Lets a drawbar's castor rise 7 mm over humps. Heights are from the castor's mounting face, at rest.
- Castor: M10 stem, 15 long, screwed in from below.
- Two fixed PTFE-lined bushes guide the part: bore 18 from height 7.5 to 17.5, and bore 14 from 38 to 48.
- The housing's bore narrows from 18.5 to 16 at height 31.5, and ends at height 56.
- The lift ends where the castor's head meets a fixed face at height 7.
- Spring: 9.5 outside, stands on the stem's tip and presses against the bore's end, with 53 to 90 N.
- A fixed M4 guide screw points at the axis at height 20, its tip 7 mm from it. It must keep the part from dropping out or turning.
- Side load: about 100 N at the castor's axle, 47.5 mm below the face.
- Wet, dirty floors. One per robot, 100 a year.

A side push of 100 N, 60 mm below the lower bush's middle, loads the bushes with about 300 and 200 N. The part must slide under that, so body and tail are ground to 17.97 and 13.97 mm. Stainless 303 turns well and needs no plating, which would wear off in the bushes.

It is 48.5 long. Raised by 7, it stops 0.5 short of the bore's end, its body 0.5 short of the bore's step, and still fills both bushes.

The M10 thread is 14 deep, so the stem's tip stands 1 mm proud of it. The spring, in a 10 mm pocket from above, then rests on the stem and not on the thread's edge.

A slot 5 wide and 13 long takes the guide screw. Its upper end meets the screw at rest, and 2 mm stay free at full lift. Its floor lies 6.4 from the axis, 0.6 clear of the tip, which leaves a 1.4 mm wall to the pocket.

CAD program (build123d, mm):

```python
"""Castor plunger. Body and tail slide in two lined bushes, 40.5 over both, so that a floor's edge does not cock it. The castor is screwed into it,
and the spring stands on the castor's stem. The guide screw seats on its head, and its tip runs free in the slot."""

import math
from collections import namedtuple
from build123d import *

DOWN = (Align.CENTER, Align.CENTER, Align.MAX)
PITCH = {3: 0.5, 4: 0.7, 5: 0.8, 6: 1, 8: 1.25, 10: 1.5, 12: 1.5, 16: 1.5}  # ISO metric coarse; fine for glands and sockets
Holes = namedtuple("Holes", "at z d depth way tap ream sink bore", defaults=(-1, False, False, 0, None))
BLOCK = (54, 40, 30)
CASTOR_H = 80
CASTOR_STEM = 15
TRAVEL = 7
PLUNGER_D = 18
PLUNGER_BODY = 24
TAIL_D = 14
LINER_L = 10
GUIDE_D, GUIDE_L, GUIDE_SINK, GUIDE_PLAY = 4, 12, 1, 0.6  # the screw that keeps it in, and the room under its tip
COIL_L = 41


def chamfered(profile):
    """The corners of a turned section, each (r, z) or (r, z, chamfer)."""
    points = []
    for k, (r, z, *c) in enumerate(profile):
        ends = (profile[k - 1], profile[(k + 1) % len(profile)]) if c else ()
        points += [(r + (e[0] - r) * c[0] / math.dist(e[:2], (r, z)), z + (e[1] - z) * c[0] / math.dist(e[:2], (r, z))) for e in ends] or [(r, z)]
    return points


def half_section(profile):
    with BuildSketch(Plane.XZ) as section:
        with BuildLine():
            Polyline(*chamfered(profile), close=True)
        make_face()
    return section.sketch


def drill(*sets, plane=Plane.XY):
    """Cuts sets of holes in the part that is being built. A blind thread has its core three pitches deeper, a blind reamed hole 1.5."""
    for h in sets:
        with Locations(*[plane.location * Location((x, y, h.z), (180 * (h.way > 0), 0, 0)) for x, y in h.at]):
            Cylinder(h.d / 2, h.depth, align=DOWN, mode=Mode.SUBTRACT)
            if h.tap == "blind":
                Cylinder((h.d - PITCH[h.d]) / 2, h.depth + 3 * PITCH[h.d], align=DOWN, mode=Mode.SUBTRACT)
            if h.ream == "blind":
                Cylinder(h.d / 2 - 0.1, h.depth + 1.5, align=DOWN, mode=Mode.SUBTRACT)
            if h.sink:
                Cone(h.d / 2, h.sink / 2, (h.sink - h.d) / 2, align=DOWN, mode=Mode.SUBTRACT)
            if h.bore:
                Cylinder(h.bore[0] / 2, h.bore[1], align=DOWN, mode=Mode.SUBTRACT)


KING_Z0 = CASTOR_H + TRAVEL + 0.5
COIL_Z = CASTOR_H + CASTOR_STEM
PLUNGER_L = COIL_Z + COIL_L - KING_Z0
GUIDE_Z = KING_Z0 + LINER_L + GUIDE_D / 2 + 0.5
PLUNGER_SEATS = [(PLUNGER_D - 0.03, 0, PLUNGER_BODY), (TAIL_D - 0.03, PLUNGER_BODY, PLUNGER_L)]  # diameter, from and to
PLUNGER_THREAD = Holes([(0, 0)], 0, 10, CASTOR_STEM - 1, 1, True)  # it ends below the stem's tip, clear of the spring
PLUNGER_POCKET = Holes([(0, 0)], PLUNGER_L, 10, PLUNGER_L - PLUNGER_THREAD.depth)
GUIDE_SEAT = BLOCK[1] / 2 - GUIDE_SINK
GUIDE_SLOT, GUIDE_SLOT_R = (TRAVEL + GUIDE_D + 2, GUIDE_D + 1), GUIDE_SEAT - GUIDE_L - GUIDE_PLAY
GUIDE_SLOT_Z = GUIDE_Z - CASTOR_H + (GUIDE_D - GUIDE_SLOT[0]) / 2


def plunger_profile(stock=0.0):
    """With stock on body and tail, it is the plunger before grinding."""
    body, tail = (d / 2 + stock for d, a, b in PLUNGER_SEATS)
    return [(0, 0), (body, 0, 0.3 + stock), (body, PLUNGER_BODY, 0.5 + stock), (tail, PLUNGER_BODY), (tail, PLUNGER_L, 0.5 + stock), (0, PLUNGER_L)]


with BuildPart() as plunger:
    revolve(half_section(plunger_profile()), Axis.Z)
    drill(PLUNGER_THREAD, PLUNGER_POCKET)
    with BuildSketch(Plane.XZ.offset(-GUIDE_SLOT_R)):
        with Locations((0, GUIDE_SLOT_Z)):
            SlotOverall(*GUIDE_SLOT, rotation=90)
    extrude(amount=-PLUNGER_D / 2, mode=Mode.SUBTRACT)

result = plunger.part
```
